A camera head stands on a tripod by one screw, which is done up and undone many times a year. The head's aluminium bottom plate needs a durable thread for it.

1. Take a 3/8-16 UNC tripod screw from below.
2. Fit a 13 mm hole in the plate, which is 7.7 mm thick there. Its top side has a counterbore 16.5 mm wide and 1.5 mm deep.
3. Hold head and camera, 80 N together, and hand tightening to 5 N m without turning or pulling out.
4. Let the tripod's top close on the plate, not on this part.
5. Stay flush with the plate's top side, where other parts pass.
6. 150 a year.

Tightening to 5 N m pulls with about 5 / (0.2 x 0.0095) = 2.6 kN, far more than the head's weight. That pull is downward, so the insert goes in from above and bears on a 16 mm flange, 1.5 mm thick. The ring under the flange is 68 mm², which puts 39 MPa on the aluminium. The press fit then only has to stop rotation: the body is 0.04 mm over the hole.

Stainless 303 turns well and outlasts a thread cut in the plate. The thread runs the full 7.5 mm, or 4.7 turns. The lower end stays 0.2 mm inside the plate, so the tripod meets the plate first; a chamfer there starts the body in its hole. Everything is turned and tapped from one end of the bar before parting off.

The thread is open at the top, and this is a hazard: a tripod screw that stands 10 mm out of the tripod comes out 2.3 mm above the plate, where it can chafe the cables that pass there. A closed top 1.5 mm thick would stop it, but would also hold the tripod 1.3 mm off the plate with a screw of 7.5 mm. So the plate's designer is asked to mark the underside beside the hole: "screw 7.5 mm max", in letters 3 mm high, lasered into the black anodising so that the tripod still closes on a flat face. Such a screw ends 0.2 mm below the plate's top side. The marking warns of a longer screw but can't stop it. A longer screw needs a spacer between tripod and plate, at least 2.5 mm thick for one of 10 mm.

The part in build123d (millimetres):

```python
"""Tripod insert, as it stands in the plate; z = 0 is the plate's underside."""

from build123d import *

LEAD_IN = 0.5
SOLE_Z = 0.3  # the plate's underside above the ground; CROSS_TOP is its top side, from the same level
CROSS_TOP = 8
INSERT_D = 13
INSERT_FLANGE = 16
INSERT_STEP = 1.5
INSERT_RECESS = 0.2
TRIPOD_D = 9.525


def at_corners(sketch, *points):
    return [sketch.vertices().sort_by_distance((x, y, 0))[0] for x, y in points]


def half_section(outline, lead_ins=(), size=LEAD_IN):
    """The sketch of a turned piece from (diameter, z) corners, chamfered at those whose index is in lead_ins."""
    points = [(d / 2, z) for d, z in outline]
    with BuildSketch() as section:
        Polygon(*points, align=None)
        if lead_ins:
            chamfer(at_corners(section, *[points[k] for k in lead_ins]), size)
    face = Plane.XZ * section.sketch.face()
    return face if face.normal_at().Y < 0 else -face


top, body = CROSS_TOP - SOLE_Z, INSERT_D + 0.04
with BuildPart() as insert:
    outline = [(TRIPOD_D, INSERT_RECESS), (body, INSERT_RECESS), (body, top - INSERT_STEP), (INSERT_FLANGE, top - INSERT_STEP), (INSERT_FLANGE, top), (TRIPOD_D, top)]
    revolve(half_section(outline, (1,)))

result = insert.part
```
